Two fingers of a prosthetic hand swing together on this part, which also holds the frame's side plates apart.

Measured along its axis from the far plate's inner face:

- Far plate: 3.42 mm thick, with a 5 mm hole. Near plate: inner face at 24 mm, 3.04 mm thick, with a 4.5 mm hole.
- An M3×8 screw with a washer clamps each plate from outside.
- The fingers' bronze bushes have 6 mm bores and 10 mm flanges. The stack fills the length from 1.35 to 23.85 mm and must not rub on the far plate. It is slid on from the near end.
- The fingers turn 36°, greased, many times a day.
- The highest load is 250 N, at 21 mm.
- Sweat may reach it.

Quantity: 600 a year.

The shaft is a running surface and a spacer at once, so it is turned in one piece, and 24 mm between its shoulders sets the plates' distance. Stainless steel 303 resists sweat, runs well in greased bronze and cuts easily.

The body is 5.94 mm, a running fit in the bushes. At the far end a collar, 10 mm across and 1.2 mm thick, gives the first flange a face to run on, with 0.15 mm of play. The near end has no collar, because the fingers slide on there. Its spigot is 4.47 mm, which leaves a 0.7 mm shoulder for the plate.

Both spigots are 2.8 mm long, shorter than either plate is thick, so the washers clamp the plates. Each end has an M3 thread 8.5 mm deep, with a countersunk mouth.

250 N, 2.9 mm from the near plate, bends the bored shaft to about 33 MPa.

The part in build123d (millimetres):

```python
"""Finger shaft. The fingers' pivot, which also spaces the side plates"""

from build123d import *

EDGE = 0.3  # edge break and lead-in
RUN = 0.06  # a running fit's clearance, off the shaft
M3, M3_CORE, M3_CLEAR = 3, 2.5, 3.4
NEAR_Y, FAR_Y = -17.5, 6.5
SEAT_D, TIP_SEAT_D, SEAT_L = 5, 4.5, 2.8  # holes for the spigots in the far and the near plate, and the spigots' length
PIVOT_COLLAR_D, PIVOT_COLLAR_L = 10, 1.2  # the shaft stands on a collar at the far plate
PIVOT_D = 6


def turned(*corners):
    """A piece revolved about z from its half section: (radius, z), or (radius, z, chamfer)."""
    with BuildPart() as piece:
        with BuildSketch(Plane.XZ) as section:
            with BuildLine():
                Polyline([c[:2] for c in corners], close=True)
            make_face()
            for r, z, size in (c for c in corners if len(c) == 3):
                chamfer(section.vertices().sort_by_distance((r, z, 0))[0], size)
        revolve(axis=Axis.Z)
    return piece.part


SEAT_R, TIP_SEAT_R, PIVOT_R = (SEAT_D - RUN / 2) / 2, (TIP_SEAT_D - RUN / 2) / 2, (PIVOT_D - RUN) / 2
SHAFT_L = FAR_Y - NEAR_Y
SHAFT_THREAD, SHAFT_DRILLED = 8.5, 10.5
PIVOT_FOOT = [(SEAT_R, -SEAT_L, EDGE), (SEAT_R, 0), (PIVOT_COLLAR_D / 2, 0, 0.2), (PIVOT_COLLAR_D / 2, PIVOT_COLLAR_L, 0.2), (PIVOT_R, PIVOT_COLLAR_L)]
SHAFT_SECTION = [(0, -SEAT_L), *PIVOT_FOOT, (PIVOT_R, SHAFT_L), (TIP_SEAT_R, SHAFT_L), (TIP_SEAT_R, SHAFT_L + SEAT_L, 0.2), (0, SHAFT_L + SEAT_L)]

with BuildPart() as shaft:
    add(turned(*SHAFT_SECTION))
    with Locations(Pos(0, 0, SHAFT_L + SEAT_L), Pos(0, 0, -SEAT_L) * Rot(180, 0, 0)):
        CounterSinkHole(M3 / 2, M3_CLEAR / 2, SHAFT_THREAD, counter_sink_angle=90)
        Hole(M3_CORE / 2, SHAFT_DRILLED)

result = shaft.part
```
